A drone's battery, 194 mm long, 156 mm wide and 68 mm high, weighing 4.2 kg, needs a tray that hangs under four brackets. Their seats face down at x = ±88 and at 84 mm ahead of and 68 mm behind the battery's middle, each with an M4 thread. From the level of these seats, the hull's lowest parts over the battery are 79 mm above and the top of a removable spray tank is 5.5 mm below. The tank slides out underneath, so screw heads 2.2 mm high must clear it. The battery enters from the front, rests on two rubber strips, 16 mm wide, 1.5 mm thick and centred at x = ±64, and is held by two 25 mm straps that pass round it. Allow for 3 g in every direction, and for spray. Fifty a year are wanted.

Height is the scarce thing here: 5.5 mm for tray, screw heads and a gap. Sheet of 1.5 mm leaves 1.8 mm over the tank. I laser-cut the tray from 5052-H32, which bends to a 1.5 mm inside radius without cracking, and anodise it.

Two lips, 100 mm wide and 195 mm apart inside, keep the battery from sliding. The front one is only 9 mm high. On its rubber strips the battery needs a 7.5 mm lift to pass over it, and there is about 9.5 mm under the hull. The rear lip can be 25 mm. At 3 g it takes 124 N about 13 mm up, or 1.6 N m: 43 MPa across the bend, against a yield near 190.

Four slots, 30 x 4 mm, let the straps pass close beside the battery. Two windows of 108 x 72 mm save weight between the strips. The screw holes are 4.8 mm, to take up the brackets' tolerance.

The model, in CadQuery:

```python
"""Battery plate. The origin is under the battery's middle, on the tray's underside; the front is at -Y, and the brackets' seats are at Z = 1.5."""

import math

import cadquery as cq

LEG_Y = 76
BATTERY = (156, 194, 68)
BATTERY_Y = 8
TRAY_SCREW = (88, LEG_Y)
STRAP_Y = 42
STRAP_W = 25
STRAP_T = 1.5
TRAY_LIPS = (9, 25)
TRAY_LIP_W = 100
TRAY_PLAY = 0.5
TRAY_BEND_R = 1.5
TRAY_T = 1.5
TRAY_HOLE = 4.8


def corners(x, y):
    return [(x, y), (-x, y), (-x, -y), (x, -y)]


TRAY_END = BATTERY[1] / 2 + TRAY_PLAY - TRAY_BEND_R  # where the lips' bends begin


def tray_floor():
    windows = (
        cq.Workplane("XY")
        .rarray(1, 84, 1, 2)
        .rect(108, 72)
        .extrude(TRAY_T)
        .edges("|Z")
        .fillet(10)
    )
    return (
        cq.Workplane("XY")
        .rect(2 * TRAY_SCREW[0] + 16, 2 * TRAY_END)
        .extrude(TRAY_T)
        .edges("|Z")
        .fillet(12)
        .cut(windows)
        .faces(">Z")
        .workplane(origin=(0, 0, TRAY_T))
        .pushPoints(corners((BATTERY[0] + STRAP_T) / 2, STRAP_Y))
        .slot2D(STRAP_W + 5, 4, 90)
        .cutThruAll()
        .faces(">Z")
        .workplane(origin=(0, -BATTERY_Y, TRAY_T))
        .pushPoints(corners(*TRAY_SCREW))
        .hole(TRAY_HOLE)
    )


def lip(end, height):
    inner, outer = TRAY_BEND_R, TRAY_BEND_R + TRAY_T
    top = height - TRAY_BEND_R
    c = math.sqrt(0.5)
    plane = cq.Plane(origin=(0, end * TRAY_END, outer), xDir=(0, end, 0), normal=(end, 0, 0))
    return (
        cq.Workplane(plane)
        .moveTo(0, -outer)
        .threePointArc((outer * c, -outer * c), (outer, 0))
        .lineTo(outer, top)
        .lineTo(inner, top)
        .lineTo(inner, 0)
        .threePointArc((inner * c, -inner * c), (0, -inner))
        .close()
        .extrude(TRAY_LIP_W / 2, both=True)
    )


plate = tray_floor()
for end, height in zip((-1, 1), TRAY_LIPS):
    plate = plate.union(lip(end, height))

result = plate
```
